- Drives a carriage along a hardened gear rack: module 2, 20 degrees, straight teeth, 24 mm wide.
- Datum: the shoulder of the reducer's output shaft. The shaft is 22 mm in diameter and 36 mm long, with a 6 x 6 x 28 mm key and an M8 thread in its end.
- The rack lies between 26 and 50 mm from the shoulder. Its pitch line is 30 mm from the shaft's axis, adjustable by 2 mm.
- It must pass through a 96 mm round window when the reducer is fitted.
- Force at the teeth: 950 N steady, 2.7 kN peak, both ways; 300 rev/min.
- Wire dust about; the rack is oiled. Two shifts a day.
- 60 a year.

A 30 mm pitch radius at module 2 means 30 teeth, 64 mm over the tips, which passes the window easily. The rack starts 26 mm from the shoulder, so the teeth sit at the outer end of a 51 mm long part, on a 26 mm face that covers the rack by 1 mm each side. A 44 mm hub fills the way back to the shoulder.

The shaft ends 15 mm short of the outer face. An end cap reaches into the bore there, and the M8 screw clamps the pinion to the shoulder.

At peak a tooth root sees about 2700 / (24 x 2 x 0.36) = 156 MPa, which is modest. Wear against a hardened rack decides the material: 16MnCr5, case-hardened. It is turned, broached for the key and hobbed while soft. The bore is ground last, to remove the distortion of hardening. The teeth are cut 0.1 mm thin for backlash.

The part in CadQuery (millimetres):

```python
"""Pinion. Its outer end lies on z = 0; the other end, at z = 51, stops on the shoulder of the reducer's shaft."""

import math
import cadquery as cq

MODULE, PRESSURE_ANGLE, BACKLASH = 2, 20, 0.1
TOOTH = math.pi * MODULE
PINION_TEETH, PINION_FACE, EDGE = 30, 26, 1
REDUCER_90 = dict(size=90, spigot=68, spigot_l=10, pcd=80, m=6, thread=12, shoulder=10, shaft=22, shaft_l=36, key=(6, 6, 28), key_seat=3.5, keyway=13.8, end_m=8, end_thread=19,
                  journal=35, bearing=(62, 14), bearings=(-2, 20), room=(74, 36))  # ball bearings 6007
TRAVEL_PINION = dict(long=51, teeth=0, hub=44, cap=32)
TRAVEL_SEAT = dict(long=140, wide=120, slots=(110, 84), window=96)
TRAVEL_DRIVE = dict(reducer=REDUCER_90, pinion=TRAVEL_PINION, seat=TRAVEL_SEAT,
                    ratio=10, gears=75, adapter=50, frame=100, spigot=95, pcd=115, shaft=45, stack=125, brake=0, cap=30, torque=3.18)  # 1.0 kW servo, 100 flange


def spur_gear(teeth, backlash):
    """Involute teeth with rounded roots; one tooth is centred on +x."""
    pitch = MODULE * teeth / 2
    angle = math.radians(PRESSURE_ANGLE)
    base, tip, root = pitch * math.cos(angle), pitch + MODULE, pitch - 1.25 * MODULE
    start = max(base, root + 0.45 * MODULE)
    involute = lambda r: math.tan(math.acos(base / r)) - math.acos(base / r)
    half = lambda r: (TOOTH / 2 - backlash) / (2 * pitch) + involute(pitch) - involute(r)
    polar = lambda r, a: (r * math.cos(a), r * math.sin(a))
    radii = [start + (tip - start) * k / 4 for k in range(5)]
    gear = cq.Workplane("XY")
    for k in range(teeth):
        a, step = 2 * math.pi * k / teeth, 2 * math.pi / teeth
        gear = (
            gear.spline([polar(r, a - half(r)) for r in radii])
            .threePointArc(polar(tip, a), polar(tip, a + half(tip)))
            .spline([polar(r, a + half(r)) for r in radii[::-1]])
            .threePointArc(polar(root, a + step / 2), polar(start, a + step - half(start)))
        )
    return gear.close()


drive = TRAVEL_DRIVE

size, reducer = drive["pinion"], drive["reducer"]
bore, hub, long = reducer["shaft"] / 2, size["hub"] / 2, size["long"]
high = size["teeth"] + PINION_FACE

gear = (
    spur_gear(PINION_TEETH, BACKLASH)
    .extrude(high)
    .union(cq.Workplane("XY").circle(hub).extrude(long))
    .cut(cq.Workplane("XY").circle(bore).extrude(long))
)
gear = gear.faces(">Z").edges().chamfer(EDGE)
gear = gear.faces("<Z").edges(cq.selectors.NearestToPointSelector((0, 0, 0))).chamfer(EDGE)
keyway = cq.Workplane("XY").box(reducer["keyway"], reducer["key"][0], long, centered=(False, True, False))

result = gear.cut(keyway)
```
